- Needed: the lower of two plain bearings for a spindle that is raised 30 mm and swivelled 90° each way by hand.
- Spindle: anodised aluminium, 20 mm outside.
- Housing: an aluminium post. Datum is a shoulder in its bore, z = 0; below it the bore is 22 mm. The seat above the shoulder is 23.5 mm, and the rest of the way up, through which the bearing is fitted, is 24 mm.
- A cross hole for a lock pad starts at z = 16.9 and must stay open.
- The pad presses the spindle sideways with 375 N at z = 19. The other bearing is centred 91 mm above this one, so about 330 N lands here.
- No access for greasing once built.
- Quantity: 60 a year.

Acetal runs dry on anodised aluminium, which suits a bearing that nobody can reach. I turn it from bar, with seat and bore in one chucking so that they are concentric.

The outside is 23.6 mm. That slides freely down the 24 mm bore and presses by 0.1 mm only in its seat. Pressing closes the bore by about the same amount, so I turn it to 20.2 mm and expect 20.1 mm fitted, which leaves the spindle about 0.1 mm of play.

The length is 16 mm, which ends 0.9 mm below the cross hole. The pressure is then 330/(20 × 16) = 1.0 MPa, low for acetal. All four edges are broken by 0.5 mm, which also starts the bush in its seat.

The model, in FreeCAD:

```python
"""Lower bush."""

import FreeCAD as App
import Part
from FreeCAD import Vector

LOWER_SEAT = 23.5
BUSH_FIT = 0.1
BUSH_BORE = 20.2
BUSH_L = 16


def outline(points):
    """A polygon on the XZ plane."""
    corners = [Vector(x, 0, z) for x, z in points]
    return Part.Face(Part.makePolygon([*corners, corners[0]]))


def tube_profile(d, bore, z0, z1, c):
    """A ring's section, its four edges broken by c."""
    a, b = bore / 2, d / 2
    return [(a + c, z0), (b - c, z0), (b, z0 + c), (b, z1 - c), (b - c, z1), (a + c, z1), (a, z1 - c), (a, z0 + c)]


def lower_bush_profile():
    return tube_profile(LOWER_SEAT + BUSH_FIT, BUSH_BORE, 0, BUSH_L, 0.5)


points = lower_bush_profile()

result = outline(points).revolve(Vector(0, 0, 0), Vector(0, 0, 1), 360)
Part.show(result)
```
